The body of a pneumatic gripper holds a cylinder for a 46 mm piston seal and a 15 mm rod, and guides three jaws that slide 6.3 mm radially, 120° apart, each 11.7 mm wide with three ribs a flank, 3 mm high and 5.8 mm apart, from 26.5 mm above the mounting face. A 4 mm rear cover with a 47 mm pilot closes it behind with six M3 screws on a 57 mm circle; end caps seat 33.1 mm from the axis with 25.1 mm pilots and four M3 screws on 28 x 22.5 mm, both centred 33.25 mm above the mounting face; a 1.5 mm front cover ends at 49 mm; and robot screws, M5 from the front or M6 from behind, stand between the arms on a 56 mm circle, with two 4 mm dowels on the same circle. A wedge hook on the rod, 43 mm across, drives the jaws and sweeps from 26 to 45.5 mm above the mounting face. Two 4 mm magnetic switches lie along the body, 31 mm from the axis; an optional pressure star has three 6 mm pins on a 35.6 mm circle; and a third M5 fitting brings purge air at 0.5 bar to the jaws. We need 500 a year for 8 bar through M5 fittings, 22 N m from each jaw, and coolant at up to 130 °C.

Three sliding jaws and a cylinder in one body call for a metal that machines easily and takes a hard skin. I use 7075-T6 bar, turned, milled, fine-bored, broached and hard-anodised; 500 a year don't pay for a die.

The 46 mm bore leaves 2 mm of wall beside the M6 threads, and the 47 mm bore for the rear cover's pilot leaves 1.5 mm. A collar 21 mm across guides the rod. The jaw grooves are broached with 0.015 mm of play a flank and run out to 31.7 mm, where the sockets for the caps' pilots begin.

The slots are open to the front as far as 29 mm, where the front cover closes them. Beyond that a bridge closes each arm and carries the seals of cap and cover.

Between the arms the body is cut back to a ledge at 28 mm, with a 10.2 mm scallop for the robot screw's head. Its 5.1 mm hole passes an M5 screw and is also the core of the M6 thread.

The M5 port for purge air lies 3.3 mm under the ledge. Between the chamfers of ledge and thread that leaves a fitting's washer only 0.3 mm of face, so it can't seal there. A port 0.75 mm lower would no longer open into the jaw's slot, as its straight duct rises only that far above the slot's floor. So this fitting goes in without a washer, with a thread sealant that bears 130 °C; a note beside the port's place in the program calls for it.

The part in CadQuery (millimetres):

```python
"""Housing."""

import math
import cadquery as cq

ARMS = (0, 120, 240)
SIDES = (60, 180, 300)  # between the arms
PORT_SIDE = SIDES[2]
FRONT_Z = 49
JAW_Z = 33.25
LEDGE_Z = 28
SHOULDER_Z = 15.5
PITCH = {2.5: 0.45, 3: 0.5, 4: 0.7, 5: 0.8, 6: 1.0}  # ISO 261, coarse
DRILL_POINT = 140
UNDER_TAP = 2  # pitches of drilled hole under a thread
UNDER_REAMER = 0.6
MOUTH = 0.2  # chamfer of a tapped or reamed hole
LEAD_IN = 0.3
SPRING_PIN_D = 2
SPRING_PIN_L = 10
BODY_D = 75
FLAT_R = 34.7  # three flats between the arms
FLAT_BLEND = 6
BASE_D = 67
NOTCH_W, NOTCH_R, NOTCH_CORNER = 11.8, 28, 1.6  # under each arm, in line with the rear cover's notch
ARM_W = 35
ARM_R = 33.1
WALL_R = 27.2  # back of the recess between two arms
WALL_CORNER = 8
LEDGE_FILLET = 0.5
LEDGE_CHAMFER = 0.3
FRONT_CHAMFER = 1.5
RIM_W = 2
SCALLOP_D = 10.2
SCALLOP_MOUTH = 0.4
MOUNT_R = 28
MOUNT_D = 5.1  # passes M5 from the front
MOUNT_THREAD = (6, 10)  # M6 from the rear: size and depth
MOUNT_MOUTH = 0.5
LOCATOR_D = 4  # H7, for the robot's ISO 8734 dowels
LOCATOR_DEPTH = 6
STAR_R = 17.8  # bores for the pins of the optional pressure star
STAR_D = 6
STAR_DEPTH = 12
STAR_MOUTH = 0.5
STAR_SET_Z = 41.4
STAR_SET_THREAD = 3
STAR_SET_SINK_D, STAR_SET_SINK_R = 5, 23.6  # the countersink runs out in the scallop
PORT_THREAD = (5, 4.5)
PORT_Z = 10
PORT_SPREAD = 14.5
PORT_A, PORT_B = PORT_SIDE - PORT_SPREAD, PORT_SIDE + PORT_SPREAD
SPOT_D = 10.8
SPOT_R = 32.9
PURGE_Y, PURGE_Z = -10, 24.7  # too near the ledge for a washer: this fitting takes a thread sealant that bears 130 C
PURGE_DEPTH = 24
DUCT_D = 2.5
DUCT_R = 26.8
DUCT_TOP = {PORT_A: 11.5, PORT_B: 21.5}
CRESCENT_H = 1.5  # a crescent opens each duct into the cylinder
CRESCENTS = {PORT_A: (9, 21.9, 7), PORT_B: (11, 21, 20.1)}  # diameter, radius of its centre, lower face
LOCATOR_ANGLES = (SIDES[0] + PORT_SPREAD, SIDES[1] - PORT_SPREAD)
SENSOR_ANGLES = (PORT_A - 90, PORT_B - 270)  # each square to a port
SENSOR_R = 31
SENSOR_SLOT_D, SENSOR_MOUTH_W = 4.1, 3.1
REAR_T = 4
REAR_CHAMFER = 0.3
PILOT_BORE_D, PILOT_BORE_Z = 47, 8.5  # in the housing; the piston ring passes crescent A untouched
PILOT_LEAD = 0.6  # length of the 30 degree lead-in for the cover's ring
REAR_SCREW = (3, 10)
REAR_SCREW_R = 28.5
REAR_SCREW_ANGLES = range(30, 360, 60)
REAR_THREAD_DEPTH = 7.2
REAR_PIN_ANGLE = ARMS[1] + 19.5
REAR_PIN_OUT = 2  # into a blind hole, so that the pin is captive
BORE_D = 46
ROD_BORE_D = 15
COLLAR_D, COLLAR_Z = 21, 17  # stops the piston and guides the rod, at the height where the hooks' forces cross the axis
HEAD_ROOM_Z = 21.6  # round the collar
ROD_GROOVE_D, ROD_GROOVE_W, ROD_GROOVE_Z = 17.5, 2, 18.1
SLOT_W = 12.1
SLOT_R, SLOT_CORNER = 29, 3.1  # its opening to the front
FLOOR_R, FLOOR_Z = 22.5, 25.2  # room for the wedge; further out the jaw slides on the floor
CENTRE_D = ROD_BORE_D + 2 * LEAD_IN
TEETH, TOOTH_PITCH = 3, 5.8  # on each flank
TOOTH_H, TOOTH_LAND = 3, 1.2
FLANK_ANGLE = 30  # flat below, and sloping by this above
TOOTH_Z = 26.5
GUIDE_PLAY = 0.015  # on each flank as finished: the broach is larger by what the anodising grows
TIP_PLAY = 0.2  # roots and tips stay clear
SOCKET_D, SOCKET_R = 25.2, 31.7  # centres the end cap on the jaw
JAW_W = SLOT_W - 2 * TIP_PLAY
JAW_TOP_Z = 41.5
CAP_T = 10.4
CAP_H = 2 * (FRONT_Z - JAW_Z)
CAP_SEAT_Z = FRONT_Z - CAP_H - 0.3
CAP_SCREW = (3, 12)
CAP_SCREW_GRID = (28, 22.5)
CAP_THREAD_DEPTH = 6.5
COVER_T = 1.5
COVER_Z = FRONT_Z - COVER_T
FRONT_GASKET_GAP = 0.6
RECESS_Z = COVER_Z - FRONT_GASKET_GAP
COVER_STOP_W = 1  # a step round the gasket that the cover lies on
COVER_NOTCH_D = SCALLOP_D + 2 * SCALLOP_MOUTH
COVER_SCREW = (2.5, 6)
COVER_SCREW_AT = (28, 10.6)
COVER_INNER_SCREW_R = 10
COVER_THREAD_DEPTH = 4.6
TAN30 = math.tan(math.radians(30))


def turned(x, y, angle):
    a = math.radians(angle)
    return x * math.cos(a) - y * math.sin(a), x * math.sin(a) + y * math.cos(a)


def polar(r, angle):
    return turned(r, 0, angle)


def radial(angle, r, z=JAW_Z, y=0):
    """A plane that faces outward; its y runs along the gripper's axis."""
    return cq.Plane((*turned(r, y, angle), z), (*polar(1, angle + 90), 0), (*polar(1, angle), 0))


def upright(angle, r, z):
    """A plane that faces the front; its x runs outward."""
    return cq.Plane((*polar(r, angle), z), (*polar(1, angle), 0), (0, 0, 1))


def from_front(x, y, z):
    return cq.Plane((x, y, z), (1, 0, 0), (0, 0, 1))


def from_rear(x, y, z):
    return cq.Plane((x, y, z), (1, 0, 0), (0, 0, -1))


COVER_SCREWS = [turned(COVER_SCREW_AT[0], side * COVER_SCREW_AT[1], a) for a in ARMS for side in (-1, 1)] + [polar(COVER_INNER_SCREW_R, a) for a in SIDES]
CAP_SCREWS = [(i * CAP_SCREW_GRID[0] / 2, j * CAP_SCREW_GRID[1] / 2) for i, j in ((1, 1), (-1, 1), (-1, -1), (1, -1))]
REAR_SCREWS = [polar(REAR_SCREW_R, a) for a in REAR_SCREW_ANGLES]
MOUNT_HOLES = [polar(MOUNT_R, a) for a in SIDES]
STAR_HOLES = [polar(STAR_R, a) for a in SIDES]
LOCATORS = [polar(MOUNT_R, a) for a in LOCATOR_ANGLES]
REAR_PIN = polar(MOUNT_R, REAR_PIN_ANGLE)


def revolved(*profile):
    """A solid of revolution about z, from (radius, z) points."""
    return cq.Workplane("XZ").polyline(profile).close().revolve(360, (0, 0, 0), (0, 1, 0))


def point_length(d):
    return d / 2 / math.tan(math.radians(DRILL_POINT / 2))


def tap_drill(d):
    return d - PITCH[d]


def tap_drill_depth(d, depth):
    return depth + UNDER_TAP * PITCH[d]


def drilled(d, depth, mouth=0, flat=False):
    """The room of a blind hole that runs down from z = 0."""
    lead = [(d / 2 + mouth, 0)] if mouth else []
    return revolved((0, 0), *lead, (d / 2, -mouth), (d / 2, -depth), (0, -depth - (0 if flat else point_length(d))))


def tapped(d, depth):
    """The room of a blind metric thread, with the core hole under it."""
    core, deep = tap_drill(d), tap_drill_depth(d, depth)
    return revolved((0, 0), (d / 2 + MOUTH, 0), (d / 2, -MOUTH), (d / 2, -depth), (core / 2, -depth), (core / 2, -deep), (0, -deep - point_length(core)))


def placed(room, *planes):
    """A copy of the room on each plane."""
    return cq.Workplane().newObject([room.val().moved(cq.Location(plane)) for plane in planes])


def star_corners(width, wall_r, corner, reach):
    """Corners (x, y, radius) of three arms with a flat wall between each two."""
    half = width / 2
    root = 2 * wall_r - half / TAN30
    return [(*turned(x, y, a), r) for a in ARMS for x, y, r in ((root, -half, corner), (reach, -half, 0), (reach, half, 0), (root, half, corner))]


def rounded_prism(z, corners):
    """A prism from z to the front, with its upright edges rounded."""
    prism = cq.Workplane(origin=(0, 0, z)).polyline([c[:2] for c in corners]).close().extrude(FRONT_Z - z)
    for radius in {c[2] for c in corners} - {0}:
        places = [c[:2] for c in corners if c[2] == radius]
        prism = prism.edges("|Z").filter(lambda e: any(math.dist(p, (e.Center().x, e.Center().y)) < 0.01 for p in places)).fillet(radius)
    return prism


def star(z, reach, inset=0):
    return rounded_prism(z, star_corners(ARM_W - 2 * inset, WALL_R - inset, WALL_CORNER + inset, reach))


def recess_corners():
    """Corners of the front gasket's recess."""
    inset = RIM_W + COVER_STOP_W
    corners = star_corners(ARM_W - 2 * inset, WALL_R - inset, WALL_CORNER + inset, ARM_R - COVER_STOP_W)
    return [(x, y, r or SLOT_CORNER) for x, y, r in corners]


def teeth_profile(play, tip_play):
    """(y, z) points up one flank of the slideway that a jaw runs in."""
    root, tip, points = JAW_W / 2 + tip_play, JAW_W / 2 + TOOTH_H + tip_play, []
    angle = math.radians(FLANK_ANGLE)
    for k in range(TEETH):
        under = TOOTH_Z + k * TOOTH_PITCH
        crest = under + TOOTH_LAND + (TOOTH_H - tip_play) * math.tan(angle) + play / math.cos(angle)
        points += [(root, under - play), (tip, under - play), (tip, crest - TOOTH_H * math.tan(angle)), (root, crest)]
    return [*points[1:], (root, JAW_TOP_Z + tip_play)]


beyond = BODY_D / 2 + WALL_CORNER
arms = (
    star(LEDGE_Z, beyond)
    .faces(">Z").edges().chamfer(FRONT_CHAMFER)
    .union(cq.Workplane(origin=(0, 0, SHOULDER_Z)).circle(BODY_D).extrude(LEDGE_Z - SHOULDER_Z))
    .edges(cq.selectors.BoxSelector((1 - BODY_D, 1 - BODY_D, LEDGE_Z - 0.1), (BODY_D - 1, BODY_D - 1, LEDGE_Z + 0.1), boundingbox=True))
    .fillet(LEDGE_FILLET)
)
gasket_z = RECESS_Z - LEDGE_Z
scallop = (
    revolved((0, 0), (SCALLOP_D / 2, 0), (SCALLOP_D / 2, gasket_z - SCALLOP_MOUTH), (COVER_NOTCH_D / 2, gasket_z), (COVER_NOTCH_D / 2, FRONT_Z), (0, FRONT_Z))
    .faces("<Z").edges().fillet(LEDGE_FILLET)
)

# Body, arms and base
flat = cq.Workplane().box(BODY_D, BODY_D, FRONT_Z, centered=(False, True, False))
body = (
    cq.Workplane(origin=(0, 0, SHOULDER_Z))
    .circle(BODY_D / 2).extrude(FRONT_Z - SHOULDER_Z)
    .cut(placed(flat, *[upright(a, FLAT_R, SHOULDER_Z) for a in SIDES]))
    .edges("|Z and (not >X)").fillet(FLAT_BLEND)
)
notch = cq.Workplane().box(NOTCH_W, NOTCH_W, SHOULDER_Z - REAR_T, centered=(True, True, False)).edges("|Z").fillet(NOTCH_CORNER)
base = (
    cq.Workplane(origin=(0, 0, REAR_T))
    .circle(BASE_D / 2).extrude(SHOULDER_Z - REAR_T)
    .faces("<Z").edges().chamfer(REAR_CHAMFER)
    .cut(placed(notch, *[upright(a, NOTCH_R + NOTCH_W / 2, REAR_T) for a in ARMS]))
)
ledge_edge = cq.Workplane("YZ", origin=(-ARM_W / 2, 0, 0)).polygon(4, 2 * LEDGE_CHAMFER).extrude(ARM_W)
sensor_slot = (
    cq.Workplane().circle(SENSOR_SLOT_D / 2).extrude(LEDGE_Z)
    .union(cq.Workplane().box(BODY_D / 2 - SENSOR_R, SENSOR_MOUTH_W, LEDGE_Z, centered=(False, True, False)))
)
cap_seat = cq.Workplane().box(BODY_D, FRONT_Z, CAP_T, centered=(True, False, False))
housing = (
    body.intersect(arms)
    .union(base)
    .cut(placed(ledge_edge, *[radial(a, FLAT_R, LEDGE_Z) for a in SIDES]))
    .cut(placed(sensor_slot, *[upright(a, SENSOR_R, 0) for a in SENSOR_ANGLES]))
    .cut(placed(cap_seat, *[radial(a, ARM_R, CAP_SEAT_Z) for a in ARMS]))
    .cut(placed(scallop, *[from_front(x, y, LEDGE_Z) for x, y in MOUNT_HOLES]))
    .cut(star(COVER_Z, beyond, RIM_W))
    .cut(rounded_prism(RECESS_Z, recess_corners()))
)

# Cylinder, collar and rod bore
pilot, bore, rod = PILOT_BORE_D / 2, BORE_D / 2, ROD_BORE_D / 2
housing = housing.cut(
    revolved((0, REAR_T), (pilot + PILOT_LEAD * TAN30, REAR_T), (pilot, REAR_T + PILOT_LEAD), (pilot, PILOT_BORE_Z),
             (bore, PILOT_BORE_Z + (pilot - bore) / TAN30), (bore, HEAD_ROOM_Z), (COLLAR_D / 2, HEAD_ROOM_Z), (COLLAR_D / 2, COLLAR_Z),
             (rod + LEAD_IN, COLLAR_Z), (rod, COLLAR_Z + LEAD_IN), (rod, ROD_GROOVE_Z), (ROD_GROOVE_D / 2, ROD_GROOVE_Z),
             (ROD_GROOVE_D / 2, ROD_GROOVE_Z + ROD_GROOVE_W), (rod, ROD_GROOVE_Z + ROD_GROOVE_W), (rod, FLOOR_Z - LEAD_IN),
             (CENTRE_D / 2, FLOOR_Z), (CENTRE_D / 2, FRONT_Z), (0, FRONT_Z))
)

# Slideways, each with a bridge over its outer end that carries the seals of cover and cap
for reach, z in ((FLOOR_R, FLOOR_Z), (SLOT_R, TOOTH_Z)):
    slot = cq.Workplane().box(reach + SLOT_CORNER, SLOT_W, FRONT_Z - z, centered=(True, True, False)).edges("|Z").fillet(SLOT_CORNER)
    housing = housing.cut(placed(slot, *[upright(a, (reach - SLOT_CORNER) / 2, z) for a in ARMS]))
flank = teeth_profile(GUIDE_PLAY, TIP_PLAY)
slideway = cq.Workplane().polyline([*flank, *[(-y, z) for y, z in reversed(flank)]]).close().extrude(SOCKET_R)
housing = (
    housing.cut(placed(slideway, *[radial(a, 0, 0) for a in ARMS]))
    .cut(placed(drilled(SOCKET_D, ARM_R - SOCKET_R, MOUTH, flat=True), *[radial(a, ARM_R) for a in ARMS]))
    .cut(placed(tapped(CAP_SCREW[0], CAP_THREAD_DEPTH), *[radial(a, ARM_R, JAW_Z + v, u) for a in ARMS for u, v in CAP_SCREWS]))
)

# Holes in the front
housing = (
    housing.cut(placed(tapped(COVER_SCREW[0], COVER_THREAD_DEPTH), *[from_front(x, y, RECESS_Z) for x, y in COVER_SCREWS]))
    .cut(placed(drilled(STAR_D, STAR_DEPTH, STAR_MOUTH), *[from_front(x, y, RECESS_Z) for x, y in STAR_HOLES]))
    .cut(placed(drilled(STAR_SET_THREAD, MOUNT_R - STAR_R, flat=True), *[radial(a, MOUNT_R, STAR_SET_Z) for a in SIDES]))
    .cut(placed(drilled(STAR_SET_THREAD, STAR_SET_THREAD, (STAR_SET_SINK_D - STAR_SET_THREAD) / 2), *[radial(a, STAR_SET_SINK_R, STAR_SET_Z) for a in SIDES]))
    .cut(placed(drilled(MOUNT_D, LEDGE_Z, MOUNT_MOUTH), *[from_front(x, y, LEDGE_Z) for x, y in MOUNT_HOLES]))
)

# Holes in the rear
housing = (
    housing.cut(placed(drilled(*MOUNT_THREAD, MOUTH, flat=True), *[from_rear(x, y, REAR_T) for x, y in MOUNT_HOLES]))
    .cut(placed(tapped(REAR_SCREW[0], REAR_THREAD_DEPTH), *[from_rear(x, y, REAR_T) for x, y in REAR_SCREWS]))
    .cut(placed(drilled(LOCATOR_D, LOCATOR_DEPTH + UNDER_REAMER, MOUTH), *[from_rear(x, y, REAR_T) for x, y in LOCATORS]))
    .cut(placed(drilled(SPRING_PIN_D, SPRING_PIN_L - REAR_PIN_OUT), from_rear(*REAR_PIN, REAR_T)))
)

# Air ways
for angle, top in DUCT_TOP.items():
    housing = (
        housing.cut(placed(drilled(SPOT_D, BASE_D / 2 - SPOT_R, flat=True), radial(angle, BASE_D / 2, PORT_Z)))
        .cut(placed(tapped(*PORT_THREAD), radial(angle, SPOT_R, PORT_Z)))
        .cut(placed(drilled(DUCT_D, top - REAR_T), from_rear(*polar(DUCT_R, angle), REAR_T)))
    )
for angle, (d, r, z) in CRESCENTS.items():
    housing = housing.cut(placed(drilled(d, CRESCENT_H, flat=True), from_rear(*polar(r, angle), z)))
purge = radial(PORT_SIDE, FLAT_R, PURGE_Z, PURGE_Y)
housing = housing.cut(placed(tapped(*PORT_THREAD), purge)).cut(placed(drilled(DUCT_D, PURGE_DEPTH), purge))

result = housing
```
